- Front pole plate of a woofer's motor: it leads magnetic flux to the voice coil and holds the motor to the basket.
- Datum: its front face, on the motor's axis.
- Basket: a 0.8 mm steel floor lies on the front face, with a 31 mm opening and four 3.4 mm holes on a 43 mm circle. M3 x 4 screws come through it.
- Magnet: a ring 80 mm outside and 32 mm inside, bonded behind.
- Coil: 26.4 mm across and 9 mm high, centred on the plate's thickness. It moves 2.5 mm each way and should feel even force throughout. It needs 0.3 mm of radial room.
- Magnet and yoke behind weigh 0.66 kg.
- Inside a closed cabinet, sometimes damp.
- Yearly need: 20,000.

Even force means that the same length of winding stays in the gap at both ends of travel. A 9 mm coil that moves 2.5 mm each way allows a plate of 9 - 2 x 2.5 = 4 mm.

Mild steel S235 carries flux well and stamps cleanly. One compound die pierces and blanks the 72 mm disc, which keeps its bore true to its rim. The 27 mm bore leaves the coil its 0.3 mm.

Four M3 threads lie on the 43 mm circle. The screws reach 3.2 mm into the plate, so they stop 0.8 mm short of the magnet and cannot push the bond apart. Holes are drilled and tapped after stamping, and 8 um of zinc protects the steel.

The model, in FreeCAD:

```python
"""Top plate."""

import math

import FreeCAD as App
import Part
from FreeCAD import Vector

MOTOR_R = 36
MOTOR_PCD_R = 21.5
PLATE_T = 4
GAP_D = 27

plate = Part.makeCylinder(MOTOR_R, PLATE_T)
cutters = [Part.makeCylinder(GAP_D / 2, PLATE_T + 2, Vector(0, 0, -1))]

for angle in (45, 135, 225, 315):
    a = math.radians(angle)
    pos = Vector(MOTOR_PCD_R * math.cos(a), MOTOR_PCD_R * math.sin(a), -1)
    cutters.append(Part.makeCylinder(3 / 2, PLATE_T + 2, pos))  # M3

result = plate.cut(cutters)
Part.show(result)
```
